Upper cover and bearing cap for a floor robot's left wheel arm, 100,000 a year; hair and dust about. Datum: pivot axis at the robot's mid-plane; x left, y forward, z up.

- Arm journals: Ø28.5 at x 98–101, Ø8 at x 138–141. The chassis holds the lower bearing halves, split at z 0.
- Wheel: Ø65, x 103–119, axle y −52.5. Arm heel: radius 18.5 about the axle.
- Stop the arm when level and at 24° down; wheel load up to 13 N.
- Arm horn: 9 x 3.5, centred x 134.25, reaching z 37.5, tilts rearward.
- Spring pulls 9.4 N forward; hold its rear hook's inside at y −69.9, z 33.
- Switch 12.8 x 6.5 x 5.8, two Ø2 holes 6.5 apart, tripped by the horn at full drop; two Ø1.5 leads.
- Chassis posts Ø6.4, tops z 1.2, with screw pilots: (93, −77.5), (106, 24.7), (148.5, −63.5).
- Ceiling z 41.

One ABS moulding caps both bearings, stops the arm, holds the spring and carries the switch, so these places come from one tool. Walls are 2 mm.

A flat roof at z 18.5 meets the arm's heel when level. The horn passes through a slot in it, whose rear end stops the arm at 24°. Over the wheel a round hood leaves 2.8 mm.

The spring's hook lies round a 4.8 mm neck on a post, under a washer and screw. A rib braces the post to 5.5 mm below the hook. There 9.4 N x 5.5 mm on Ø6.8 gives 1.7 MPa, low enough for a constant load.

Three ears with gussets sit on the chassis posts. The one by the pivot has a round seat and lines up the bearing halves. The rear one is a slot pointing at it, and the outer one has 0.7 on the diameter, so scatter between the mouldings can't bind them.

Two pegs hold the switch, and a barbed clip holds its leads.

CAD program (CadQuery, mm):

```python
"""Left wheel carrier, drawn as the right one and mirrored.
Origin on the floor under the robot's centre, x to the right: the brief's (x, y, z) lies at (-x, y + 39.5, z + 32.5)."""

from math import cos, radians, tan
import cadquery as cq

WALL = 2.5
THIN = 2.0
DRAFT = 1.0
FINE_DRAFT = 0.6
CORNER_R = 1
PLAY = 0.3
LEAD_IN = 0.4
BOSS = 6.4
PILOT = 2.3
PASS = 3.3
DECK = 76
CEILING = DECK - WALL
WIRE = 1.5
AXLE_Y = -13
WHEEL_R = 32.5
ARM_X = 120
WHEEL_STAGES = [(0.5, 11, 53), (0.6, 12, 43), (0.8, 12, 38)]
WHEEL_SHAFTS = [sum(m * (a + b) / 2 for m, a, b in WHEEL_STAGES[:k]) for k in (1, 2, 3)]
ARM = WHEEL_SHAFTS[-1]
PIVOT_Y, ARM_DROP = AXLE_Y + ARM, 24
NOSE_R, HEEL_R, BOX_DEEP, ARM_WIDE = 16, 18.5, 16, 18
SLEEVE_D = 28.6
TRUNNION_D = 8
HORN_LONG = 33
HORN_WIDE = 9
HORN_THICK = 3.5
HORN_X, ANCHOR_Y, SPRING_Z = ARM_X + BOX_DEEP - HORN_THICK / 2, -28, WHEEL_R + HORN_LONG
ANCHOR_D, ANCHOR_NECK, ANCHOR_TOP = 7, 4.8, SPRING_Z + 1
TYRE_ROOM, WELL_CORNER = 3, 1.4
WELL_X, WELL_STEP, WELL_OUT, WELL_REAR, WELL_FRONT = 100.5, ARM_X + 1.2, ARM_X + ARM_WIDE + 0.7, AXLE_Y - WHEEL_R - TYRE_ROOM, PIVOT_Y + NOSE_R + 0.8
ROOF = WHEEL_R + HEEL_R
CARRIER_SCREWS, EAR_TURNS, ROOF_CLIP = [(93, -38), (106, 64.2), (148.5, -24)], (0, -90, 180), (126, 32, -90)
EAR_WIDE, EAR_REACH, GUSSET_HIGH, SPIGOT = 9.8, 7, 16, 1.2
SWITCH_PEG_PITCH, SWITCH_THICK, SWITCH_DEEP, PLUNGER_OUT, PLUNGER_STROKE = 6.5, 5.8, 6.5, 2.2, 0.8


def lean(height, draft=DRAFT):
    return height * tan(radians(draft))


def mirrored(points):
    return [*points, *((-x, y) for x, y in points[::-1])]


def block(x0, x1, y0, y1, base, tip, draft=0):
    """A rectangular block from height base up to tip, narrowing by the draft."""
    plane = cq.Workplane("XY", origin=((x0 + x1) / 2, (y0 + y1) / 2, base))
    return plane.rect(x1 - x0, y1 - y0).extrude(tip - base, taper=draft)


def posts(points, diameter, base, tip):
    """Round posts, or the holes for them."""
    return cq.Workplane("XY", origin=(0, 0, base)).pushPoints(points).circle(diameter / 2).extrude(tip - base)


def lead_in(at, diameter, mouth, size=LEAD_IN):
    """Chamfer at the mouth of a hole."""
    return cq.Solid.makeCone(diameter / 2 + size, diameter / 2, size, cq.Vector(*at, mouth), cq.Vector(0, 0, 1))


def rod(start, diameter, length):
    """A round rod along x."""
    return cq.Workplane("YZ", origin=start).circle(diameter / 2).extrude(length)


def wire_clip(base, floor, top):
    """Two barbed fingers; the cores run along x, one above the other."""
    half = WIRE / 2
    gap = mirrored([(half + 0.03, floor), (half + 0.11, top - 2.1), (half - 0.1, top - 1.6), (half + 0.6, top)])
    slot = cq.Workplane("YZ").polyline(gap).close().extrude(3, both=True)
    return block(-2, 2, -half - 1.7, half + 1.7, base, top, FINE_DRAFT).cut(slot)


def handed(body, x, y, turn):
    """The body at a place with a heading."""
    return body.rotate((0, 0, 0), (0, 0, 1), turn).translate((x, y, 0))


def well_plan(grow):
    """The room of a wheel and its arm."""
    x, out, step, rear, heel, front = WELL_X - grow, WELL_OUT + grow, WELL_STEP + grow, WELL_REAR - grow, AXLE_Y - HEEL_R - 1 - grow, WELL_FRONT + grow
    outward, inward = WELL_CORNER + grow, WELL_CORNER + THIN - grow
    corners = [
        (x, rear, outward),
        (step, rear, outward),
        (step, heel, inward),
        (out + 2.3, heel, outward),
        (out + 2.3, PIVOT_Y - 12 + grow, outward),
        (out, PIVOT_Y - 8 + grow, inward),
        (out, front, outward),
        (x, front, outward),
    ]
    points = [(a, b) for a, b, _ in corners]
    plan = cq.Sketch().polygon([*points, points[0]])
    for a, b, radius in corners:
        plan = plan.reset().vertices(cq.selectors.NearestToPointSelector((a, b, 0))).fillet(radius)
    return plan.reset()


def well(grow, tip):
    return cq.Workplane("XY", origin=(0, 0, WHEEL_R)).placeSketch(well_plan(grow)).extrude(tip - WHEEL_R, taper=FINE_DRAFT)


def wheel_hood(x0, x1, radius):
    """Half a disc over the wheel, between two drafted sides."""
    slope = lean(CEILING - WHEEL_R, FINE_DRAFT)
    disc = (
        cq.Workplane("YZ", origin=(WELL_X - 5, AXLE_Y, WHEEL_R))
        .moveTo(radius, 0)
        .threePointArc((0, radius), (-radius, 0))
        .close()
        .extrude(30)
    )
    sides = (
        cq.Workplane("XZ", origin=(0, AXLE_Y, 0))
        .polyline([(x0, WHEEL_R), (x1, WHEEL_R), (x1 - slope, CEILING), (x0 + slope, CEILING)])
        .close()
        .extrude(radius + 2, both=True)
    )
    return sides.intersect(disc)


def horn_back(z):
    """Where the horn's rear face crosses height z when the wheel hangs fully out."""
    return PIVOT_Y - lean(z - WHEEL_R, ARM_DROP) - HORN_WIDE / 2 / cos(radians(ARM_DROP))


def drop_switch_y():
    return horn_back(ROOF + THIN + SWITCH_THICK / 2 + 1) + PLUNGER_STROKE - PLUNGER_OUT


def carrier_ear():
    """An ear between two gussets. Origin on its screw, the wall toward +x."""
    half, seat, top = EAR_WIDE / 2, WHEEL_R + SPIGOT + WALL, WHEEL_R + GUSSET_HIGH
    ear = (
        cq.Workplane("XY", origin=(0, 0, WHEEL_R))
        .moveTo(0, -half)
        .lineTo(EAR_REACH, -half)
        .lineTo(EAR_REACH, half)
        .lineTo(0, half)
        .threePointArc((-half, 0), (0, -half))
        .close()
        .extrude(top - WHEEL_R, taper=FINE_DRAFT)
    )
    gap = half - 1.5
    between = (
        cq.Workplane("YZ")
        .polyline(mirrored([(gap - lean(top - seat, FINE_DRAFT), seat), (gap, top)]))
        .close()
        .extrude(EAR_WIDE, both=True)
    )
    slope = (
        cq.Workplane("XZ")
        .polyline([(-half, seat), (-2, seat), (EAR_REACH - 1, top), (-half, top)])
        .close()
        .extrude(half, both=True)
    )
    return ear.cut(between).cut(slope)


def make_right_carrier():
    """Hood over wheel and arm: upper halves of the pivot bearings, both stops, the spring's anchor and the drop switch's pegs."""
    top, hood_r, anchor = ROOF + THIN, WHEEL_R + TYRE_ROOM - 0.2, (HORN_X, ANCHOR_Y)
    ear, clip = carrier_ear(), wire_clip(ROOF + 1, top + 1, top + 6.5)
    up = cq.Vector(0, 0, 1)

    part = block(WELL_X - 10, WELL_OUT + 10, WELL_REAR - 10, WELL_FRONT + 10, WHEEL_R, top)
    part = part.union(wheel_hood(WELL_X - 4, WELL_STEP + THIN, hood_r + THIN))
    # The foot of the hood on the roof
    foot = cq.selectors.BoxSelector(
        (WELL_X - 5, AXLE_Y - hood_r - THIN, top - 0.1),
        (WELL_STEP + THIN + 1, AXLE_Y + hood_r + THIN, top + 0.1),
    )
    part = part.edges(foot).fillet(CORNER_R)
    part = part.intersect(well(THIN, CEILING))
    for at, turn in zip(CARRIER_SCREWS, EAR_TURNS):
        part = part.union(handed(ear, *at, turn))
    part = part.union(handed(clip, *ROOF_CLIP))

    part = part.cut(well(0, ROOF).faces(">Z").edges().fillet(CORNER_R))
    part = part.cut(wheel_hood(WELL_X, WELL_STEP, hood_r).edges("%ELLIPSE").fillet(WELL_CORNER))
    part = part.cut(rod((WELL_X + 1, PIVOT_Y, WHEEL_R), SLEEVE_D + PLAY, -5))
    part = part.cut(rod((WELL_OUT - 1, PIVOT_Y, WHEEL_R), TRUNNION_D + PLAY, 5))
    part = part.cut(block(HORN_X - HORN_THICK / 2 - 0.8, HORN_X + HORN_THICK / 2 + 0.8, horn_back(top), PIVOT_Y + HORN_WIDE / 2 + 1, ROOF, top))
    part = part.union(block(HORN_X - 1, HORN_X + 1, ANCHOR_Y, ANCHOR_Y + 20, ROOF + 1, top + 7, DRAFT))

    # The spring's hook lies round a neck, between the post's shoulder and a washer
    shoulder_r, high = (ANCHOR_D - 0.3) / 2, SPRING_Z - 1 - (ROOF + 1)
    part = part.union(cq.Workplane(obj=cq.Solid.makeCone(shoulder_r + lean(high, FINE_DRAFT), shoulder_r, high, cq.Vector(*anchor, ROOF + 1), up)))
    part = part.union(posts([anchor], ANCHOR_NECK, SPRING_Z - 1, ANCHOR_TOP))
    pegs = [(HORN_X + x * SWITCH_PEG_PITCH / 2, drop_switch_y() - SWITCH_DEEP + 1.8) for x in (1, -1)]
    part = part.union(posts(pegs, 2.06, ROOF + 1, top + SWITCH_THICK - 0.5))
    # Cored hole for a thread-forming screw
    deep = ANCHOR_TOP - (top + 1)
    part = part.cut(cq.Workplane(obj=cq.Solid.makeCone(PILOT / 2 - lean(deep, FINE_DRAFT), PILOT / 2, deep, cq.Vector(*anchor, top + 1), up)))

    # The chassis' posts enter the ears: the one by the pivot lines the bearings' halves up, the rear one runs in a slot that points at it, the outer one is free
    rear, front, outer = CARRIER_SCREWS
    seat = BOSS + 0.1
    for at, diameter in ((front, seat), (outer, seat + 2 * PLAY)):
        part = part.cut(posts([at], diameter, WHEEL_R, WHEEL_R + SPIGOT))
        part = part.cut(cq.Workplane(obj=lead_in(at, diameter, WHEEL_R)))
    plane = cq.Plane(origin=(*rear, WHEEL_R), xDir=(front[0] - rear[0], front[1] - rear[1], 0), normal=(0, 0, 1))
    # A slot that takes up the scatter of the distance between two posts
    part = part.cut(cq.Workplane(plane).slot2D(2 * PLAY + seat, seat).extrude(SPIGOT))
    part = part.cut(cq.Workplane(plane).slot2D(2 * PLAY + seat + 2 * LEAD_IN, seat + 2 * LEAD_IN).extrude(LEAD_IN, taper=45))
    part = part.cut(posts([front], PASS, WHEEL_R, WHEEL_R + SPIGOT + WALL))
    part = part.cut(posts([rear, outer], PASS + PLAY, WHEEL_R, WHEEL_R + SPIGOT + WALL))
    return part


result = make_right_carrier().mirror("YZ")
```
